- Job: a plate that swings ±6° in a delivery robot and joins both drive wheels and the rear caster. 300 a year, indoors.
- Datum: centre line, drive axle at y = 0, +y forward. Underside 100 mm above the floor.
- Below: caster, four M5 on a 46 mm square at y = -143; wheel blocks at x ±142, y 0, tapped M5 on 16 × 22; pivot bearings at x ±136, y -66, M6 at ±28 fore and aft; spring seats, M4, at (±140, 50).
- Above: buffers, M6, at (±148, 50); cable stops, M6, at (±124.3, 24); motor driver, M3 on 114 × 44 at y = -122; cable clips, M3, at (±83, -100).
- Keep clear of: wheels, from x = ±166 at the underside's height; fixed posts 20 × 30 at (±112, -66); fixed round spacers, 16 in diameter, at (±102, -162); battery, x ±81, y -57 to 85.
- Load: 165 N up at each wheel, at x ±182, y 0; three times that on sills.

Everything bolts to one level, so a flat plate will do. Its outline is laser cut from S235. The holes are then drilled, tapped and countersunk in a jig: the M3 threads need 2.5 mm holes, too small for a laser in 10 mm plate.

The battery takes the middle, which makes the outline a U: two arms joined behind y = -90. The outer edges stop at 164, just short of the wheels. Beside each fixed post the inner edge steps out to 126, 4 mm clear, and the arm is narrowest there at 38 mm. A sill load of 3 × 165 N, 66 mm from the pivot, gives 32.7 N m. On 38 × 10 mm that is 52 MPa in bending. The wheel also stands 46 mm outside its pivot bearing, which aligns itself and so holds no twist. The arm takes that twist, 22.8 N m, at 21 MPa in shear. Together they come to 64 MPa, against a yield of 235.

Strength would allow a thinner plate. Ten millimetres gives the M6 studs and screws full threads without nuts, and puts weight low in the robot. The wheel blocks' screws are countersunk from above. The outline's corners are rounded to 6 mm.

The part in OpenSCAD (millimetres):

```openscad
// Rocker plate.

$fn = 96;

CLEAR = 5.5;  // M5
SINK = 11.2;  // ISO 10642 head, M5
CASTER_BOLTS = 46;
REAR_Y = -143;  // the rear casters' swivel, on the centre line
SIDES = [1, -1];  // right, left
PIVOT_Y = -66;
ROCKER_T = 10;
ROCKER_CORNER = 6;
ROCKER_HALF = [[126, -90], [126, -42], [112, -42], [112, 70], [164, 70], [164, -106], [70, -160], [35, -177]];
PILLOW_X = 136;
PILLOW_BOLTS = 56;
SPRING_Y = 50;
DRIVE_SPRING_X = 148;
RETURN_SPRING_X = 140;
CARRIER_X = 142;
CARRIER = [28, 38];
CARRIER_SCREWS = [16, 22];
LEVER_L = 24;
LEVER_T = 3;
LEVER_PLAY = 0.2;
AXLE_END_X = CARRIER_X - CARRIER.x / 2 - 2;
LEVER_X = AXLE_END_X - LEVER_PLAY - LEVER_T / 2;
CHANNEL_X = 92;
CLIP_Y = -100;
CLIP_TAB = 9;
DRIVER_Y = -122;
DRIVER_HOLES = [114, 44];
eps = 0.01;

// The four corners of a hole pattern about (x, y).
function grid(size, x = 0, y = 0) =
    [for (j = [-1, 1], i = [1, -1]) [x + i * size.x / 2, y + j * size.y / 2]];

// Each point on the right, and its twin on the left.
function both_sides(points) = [for (p = points, s = SIDES) [s * p.x, p.y]];

CARRIERS = both_sides([[CARRIER_X, 0]]);
PILLOW_HOLES = [for (p = both_sides([[PILLOW_X, PIVOT_Y]]), s = [-1, 1]) [p.x, p.y + s * PILLOW_BOLTS / 2]];
CARRIER_HOLES = [for (at = CARRIERS) each grid(CARRIER_SCREWS, at.x, at.y)];
REAR_CASTER_HOLES = grid([CASTER_BOLTS, CASTER_BOLTS], 0, REAR_Y);
DRIVE_SPRINGS = both_sides([[DRIVE_SPRING_X, SPRING_Y]]);
RETURN_SPRINGS = both_sides([[RETURN_SPRING_X, SPRING_Y]]);
ADJUSTERS = both_sides([[LEVER_X, LEVER_L]]);
CLIP_HOLES = both_sides([[CHANNEL_X - CLIP_TAB, CLIP_Y]]);
DRIVER_FEET = grid(DRIVER_HOLES, 0, DRIVER_Y);

// Tapped holes of diameter d through the plate.
module taps(d, points) {
    for (p = points)
        translate([p.x, p.y, -eps])
            cylinder(h = ROCKER_T + 2 * eps, d = d);
}

// Countersunk holes through the plate, from its top face.
module sinks(points) {
    for (p = points)
        translate([p.x, p.y, 0])
            rotate_extrude()
                polygon([
                    [0, -eps],
                    [CLEAR / 2, -eps],
                    [CLEAR / 2, ROCKER_T - (SINK - CLEAR) / 2],
                    [SINK / 2 + eps, ROCKER_T + eps],
                    [0, ROCKER_T + eps]
                ]);
}

// A plate's outline from its right half, with round corners.
module mirrored_outline(half, corner) {
    offset(r = corner) offset(delta = -corner)
        offset(r = -corner) offset(delta = corner)
            polygon(concat(half, [for (i = [len(half) - 1 : -1 : 0]) [-half[i].x, half[i].y]]));
}

module rocker_blank() {
    mirrored_outline(ROCKER_HALF, ROCKER_CORNER);
}

difference() {
    linear_extrude(ROCKER_T) rocker_blank();

    taps(3, concat(DRIVER_FEET, CLIP_HOLES));
    taps(4, RETURN_SPRINGS);
    taps(5, REAR_CASTER_HOLES);
    taps(6, concat(PILLOW_HOLES, DRIVE_SPRINGS, ADJUSTERS));
    sinks(CARRIER_HOLES);
}
```
